- Closes a small drone's motor pod from below and serves as a landing foot. Datum: motor axis, heights above ground; mm.
- Motor can: 7 diameter, rear face at 8.3. It needs cooling air, and two 0.6 leads leave its rear and rise on the side toward the body.
- The pod's lower face is at 14.3. On the outboard side it has a hood out to radius 5.7, top at 18.05, with a notch 3.4 wide for holding the cap.
- A removable blade guard slides on from below. Its three lands lie on 8.86 diameter, and it occupies 9.9 to 13.4. Its tooth, 1.6 wide, reaches in to radius 4.15 at height 12.3, at 60° from the outboard direction, anticlockwise seen from above.
- Pulling the guard off puts about 11 N downward on the cap.
- Fitted once, by a push from below.
- 400,000 a year.

The cap must snap in without a screw, so it is injection moulded in PP, which tolerates the bending. Two prongs, 0.85 mm thick and about 4 mm long to their barbs, squeeze together through the hood's notch and spread over its top. By the simple beam rule, 1.5 × 0.85 × 0.32 / 4.05² gives 2.5 % strain, an upper bound since the base yields too.

The barbs sit at 18.3 mm, 0.25 mm above the hood, so the cap can seat on the motor first. Its 6.9 mm bore presses on the 7 mm can and stops rattle.

The barrel is 8.9 mm across, a light press in the guard's lands. A notch takes the guard's tooth, and the base of the prongs stops the guard at 13.4 mm. Three slots cool the motor, and a slit on the body side lets the leads rise. The 3 mm foot reaches the ground.

The barbs should hold roughly 10 N besides the grip on the can. That is close to the guard's pull, so it needs a test.

CAD program (FreeCAD, mm):

```python
"""Motor cap."""

import math

import FreeCAD as App
import Part
from FreeCAD import Vector

WALL = 1.0
DRAFT = 1.0
RIB_DRAFT = 0.6
ARM_Z = 14.3
LEAD_WAY = 1.9
POD_TOP = 25.3
KEY_W = 3.2
KEY_R = 5.7
KEY_TOP = 19.1
PRONG_ROOT, PRONG_TIP, KEY_BARB, KEY_LEDGE = 0.85, 0.8, 0.38, 18.3  # fitting strains a PP prong by 2.5 % at most
CAP_D, CAP_SHOULDER, CAP_SLOT_W, CAP_SLOT_Z, CAP_SLOT_FLOOR = 8.9, 4.2, 2, 9.8, 2.75
FOOT_D, FOOT_H = 3, 2.2
MOTOR_D = 7
MOTOR_L = 16
MOTOR_Z = POD_TOP - WALL  # its front face
MOTOR_SEAT, SEAT_L = MOTOR_D - 0.1, 2.8  # a seat is straight for this length, and drafted beyond
SLEEVE_Z1 = 13.4
CATCH_ANGLE, CATCH_W, CATCH_DEPTH, CATCH_Z, CATCH_RAMP = 60, 1.6, 0.3, 12.3, 30  # a tooth in the sleeve, a notch in the cap

ORIGIN, X_AXIS, Y_AXIS, Z_AXIS = Vector(0, 0, 0), Vector(1, 0, 0), Vector(0, 1, 0), Vector(0, 0, 1)


def prism(x0, x1, width, z0, z1, angle=DRAFT):
    """A rectangle centred on the x axis, drawn from z0 to z1, narrowing on the way by the draft."""
    height, half = abs(z1 - z0), width / 2
    inset = height * math.tan(math.radians(angle))
    block = Part.makeWedge(x0, 0, -half, -half + inset, x0 + inset,
                           x1, height, half, half - inset, x1 - inset)
    block.rotate(ORIGIN, X_AXIS, math.copysign(90, z1 - z0))
    block.translate(Vector(0, 0, z0))
    return block


def section(points):
    """The points (r, z) of a half section, on the side of the leads' slit."""
    return [Vector(-r, 0, z) for r, z in points]


def turned(wire):
    """A half section turned about z."""
    return Part.Face(wire).revolve(ORIGIN, Z_AXIS, 360)


def corner_arc(before, corner, after, radius):
    """The arc that rounds a corner between two straight lines."""
    u, v = (before - corner).normalize(), (after - corner).normalize()
    half_angle = u.getAngle(v) / 2
    reach = radius / math.tan(half_angle)
    middle = corner + (u + v).normalize() * (radius / math.sin(half_angle) - radius)
    return Part.Arc(corner + u * reach, middle, corner + v * reach)


def cap_hollow():
    """The motor's seat with its shoulder, and under it the room where the leads turn."""
    seat, rear = MOTOR_SEAT / 2, MOTOR_Z - MOTOR_L
    points = section([(0, FOOT_H + 1), (1.6, FOOT_H + 1), (seat - 0.45, CAP_SHOULDER + 0.4), (seat - 0.35, rear), (seat, rear),
                      (seat, rear + SEAT_L), (seat + 0.03, ARM_Z - 0.5), (seat + 0.3, ARM_Z), (0, ARM_Z)])
    return turned(Part.makePolygon(points + points[:1]))


def catch_foot():
    """Where the lower ramp of the guard's tooth meets the cap's face."""
    return CATCH_Z - CATCH_DEPTH / math.tan(math.radians(CATCH_RAMP))


def catch_notch():
    notch = prism(MOTOR_D / 2 - 0.3, CAP_D, CATCH_W + 0.6, ARM_Z, catch_foot())
    return notch.rotated(ORIGIN, Z_AXIS, CATCH_ANGLE)


def cap_slots():
    """Three cooling slots, and the slit in which the leads rise."""
    outside = CAP_D / 2 + 1
    slot = prism(CAP_SLOT_FLOOR, outside, CAP_SLOT_W + 0.2, FOOT_H, CAP_SLOT_Z)
    slit = prism(-outside, -CAP_SLOT_FLOOR, LEAD_WAY + 0.24, FOOT_H, ARM_Z + 0.5, RIB_DRAFT)
    return [*(slot.rotated(ORIGIN, Z_AXIS, angle) for angle in (-90, 0, 90)), slit]


def make_motor_cap():
    r, half_key = CAP_D / 2, KEY_W / 2
    inner = half_key - 0.04 - PRONG_ROOT
    profile = [(inner - 0.25, ARM_Z), (half_key - 0.04, ARM_Z), (half_key, KEY_LEDGE), (half_key + KEY_BARB, KEY_LEDGE), (half_key + KEY_BARB - 0.01, KEY_LEDGE + 0.1),
               (half_key - 0.05, KEY_TOP), (half_key - PRONG_TIP + 0.02, KEY_TOP), (inner, ARM_Z + 0.35), (inner - 0.07, ARM_Z + 0.12)]
    points = [Vector(r, y, z) for y, z in profile]
    prong = Part.Face(Part.makePolygon(points + points[:1])).extrude(Vector(KEY_R - r, 0, 0))
    prong = prong.common(prism(r + 0.13, KEY_R - 0.05, 6, ARM_Z, KEY_TOP, RIB_DRAFT))

    half = section([(0, 0), (FOOT_D / 2 - 0.05, 0), (FOOT_D / 2 + 0.05, FOOT_H), (FOOT_D / 2 + 0.6, FOOT_H), (r - 0.15, CAP_SHOULDER),
                    (r, SLEEVE_Z1 - SEAT_L), (r, SLEEVE_Z1), (r + 0.02, ARM_Z), (0, ARM_Z)])
    foot = corner_arc(half[0], half[1], half[2], 0.8)
    neck = corner_arc(half[1], half[2], half[3], 0.3)
    outline = Part.Wire([
        Part.LineSegment(half[0], foot.StartPoint).toShape(),
        foot.toShape(),
        Part.LineSegment(foot.EndPoint, neck.StartPoint).toShape(),
        neck.toShape(),
        *Part.makePolygon([neck.EndPoint] + half[3:] + half[:1]).Edges,
    ])

    cap = turned(outline)
    cap = cap.fuse(prism(r - 0.5, KEY_R - 0.05, KEY_W - 0.08, ARM_Z, SLEEVE_Z1))  # the clip's base stops the guard
    cap = cap.removeSplitter()
    cap = cap.fuse([prong, prong.mirror(ORIGIN, Y_AXIS)])  # two barbed prongs clock the cap and clip over the arm's hood
    cap = cap.removeSplitter()
    cap = cap.cut([cap_hollow(), catch_notch()])
    cap = cap.cut(cap_slots())
    return cap.removeSplitter()


result = make_motor_cap()
Part.show(result)
```
